A carrying loop slides in a well in each wooden end of a chest. This part shuts it in. 240 a year.

Heights are from the end's top outer edge, widths from mid-depth. The well is 84 mm wide, 9 mm deep and 143 mm high, open at the top. The loop is 8 mm square bar with legs at ±37 mm. Down, its grip lies level with the top and a fingertip must get under it. It rises 75 mm; its feet are then 64 mm below the top and its grip 71 mm above.

Between the legs a wooden block, 64 mm wide, stands flush with the face from 21 to 48 mm down. Below it lies a loose 12 mm catch that must stay in. The end is 21 mm thick, and its inner face can be reached before the chest is put together.

Someone will drag the chest by the raised loop with 350 N outwards. Nothing may project more than 10 mm.

The drag decides it. Feet and cover hold the loop like a lever: 350 x (71 + 64) / (64 − 21) = 1.1 kN pushes out on the cover's upper edge, 21 mm down. Nails alone would draw, so four M4 screws go through to T-nuts on the inside. They sit 33 mm down, 12.5 mm either side of each leg, close to where it pushes.

The strap is 2 mm DC01 sheet, cut by laser, folded once and blackened. It is 112 mm wide, which gives 14 mm of iron on wood beside the well, and 150 mm high, which covers the well's foot. A 21 mm leg lies on the top.

A window, 84 mm wide, opens the fold: 9 mm over the top to let the loop rise, and 21 mm down the face, so a fingertip has 13 mm under the grip. Five nails hold the edges down. With the screw heads it projects 4.2 mm.

The model, in CadQuery:

```python
"""End strap. It shuts the loop into its well; a finger reaches the loop through the window."""

import cadquery as cq

BOARD = 21
PLAY = 1
STUD_HOLE = 4.5
SHEET = 1
BEND_R = 1
STRAP_L = 112
NAIL_HOLE = 2
NAIL_IN = BOARD / 2
END_NAIL_IN, END_NAIL_PITCH = 14.5, 51
WELL_W, WELL_DEPTH, END_SHEET, END_STRAP_H = 84, 9, 2, 150
LOOP_BAR = 8
END_SCREW_Z = 33
BESIDE_LEG = 12.5
LOOP_W = WELL_W - LOOP_BAR - 2 * PLAY
END_STRAP_TOP_NAILS = [(END_NAIL_IN, k * END_NAIL_PITCH) for k in (-1, 0, 1)]
END_STRAP_SIDE_NAILS = [(k * END_NAIL_PITCH, NAIL_IN - END_STRAP_H) for k in (-1, 1)]
END_STRAP_SCREWS = [(i * LOOP_W / 2 + j * BESIDE_LEG, -END_SCREW_Z) for i in (-1, 1) for j in (-1, 1)]


def angle(leg_x, leg_y, sheet=SHEET):
    """The section of an iron folded round a corner."""
    return (
        cq.Workplane("XZ")
        .moveTo(leg_x, sheet)
        .lineTo(BEND_R, sheet)
        .tangentArcPoint((-sheet, -BEND_R), relative=False)
        .lineTo(-sheet, -leg_y)
        .lineTo(0, -leg_y)
        .lineTo(0, -BEND_R)
        .tangentArcPoint((BEND_R, 0), relative=False)
        .lineTo(leg_x, 0)
        .close()
    )


top = cq.Workplane("XY", origin=(0, 0, END_SHEET))
side = cq.Workplane("YZ", origin=(-END_SHEET, 0, 0))

strap = (
    angle(BOARD, END_STRAP_H, END_SHEET)
    .extrude(STRAP_L / 2, both=True)
    .cut(cq.Workplane("XY").box(2 * WELL_DEPTH, WELL_W, 2 * BOARD))
    .cut(top.pushPoints(END_STRAP_TOP_NAILS).circle(NAIL_HOLE / 2).extrude(-END_SHEET))
    .cut(side.pushPoints(END_STRAP_SIDE_NAILS).circle(NAIL_HOLE / 2).extrude(END_SHEET))
    .cut(side.pushPoints(END_STRAP_SCREWS).circle(STUD_HOLE / 2).extrude(END_SHEET))
)

result = strap
```
